- Keeps rain out round a pair of cameras and a range sensor that look out through the side of a drone's shell.
- It lies between a flat metal bar, 113 x 20 mm, and the inside of the shell. The gap is 3.7 mm once the bar is screwed home.
- Measured from the middle of the bar: two round camera noses, 10 mm across, at 48 mm to each side, and one range sensor nose, 28 x 14 mm with round ends, in the middle. All pass through the gap into the shell's openings, which are 0.4 mm larger.
- IP55, vibration, and the bar comes out now and then for service.
- 4,000 a year.

The gap is uneven by the shell's draft and the seal must not push the cameras out of line, so it has to be soft: closed-cell foam, which doesn't soak up water. Sheet of 5 mm squeezed into 3.7 gives 26%, enough to follow the wall.

The outline is that of the bar, with corners of 3 mm. The holes are 0.5 mm smaller than the noses, 9.5 mm and 27.5 x 13.5, so the foam also grips each nose and water can't creep along it. Beside the range sensor 3.25 mm of foam is left, the narrowest place.

A steel-rule die cuts outline and holes in one stroke. The sheet is self-adhesive, so the seal stays on the bar when that is taken out.

CAD program (CadQuery, mm):

```python
"""Side seal."""

import cadquery as cq

SEAL_R = 3
SIDE_BASE = 96
EYE_SEAL = 5
SEAL_GRIP = 0.5
SIDE_BAR = (SIDE_BASE + 17, 20)

CAMERA_LENS = (10, 7)
RANGER_NOSE = (28, 14, 7)


def eye_holes(base, play, depth):
    """The openings for a stereo pair, and for the range sensor between them."""
    return (
        cq.Workplane("XY")
        .pushPoints([(base / 2, 0), (-base / 2, 0)])
        .circle((CAMERA_LENS[0] + play) / 2)
        .extrude(depth)
        .pushPoints([(0, 0)])
        .slot2D(RANGER_NOSE[0] + play, RANGER_NOSE[1] + play)
        .extrude(depth)
    )


seal = (
    cq.Workplane("XY")
    .box(*SIDE_BAR, EYE_SEAL, centered=(True, True, False))
    .edges("|Z")
    .fillet(SEAL_R)
    .cut(eye_holes(SIDE_BASE, -SEAL_GRIP, EYE_SEAL))
)

result = seal
```
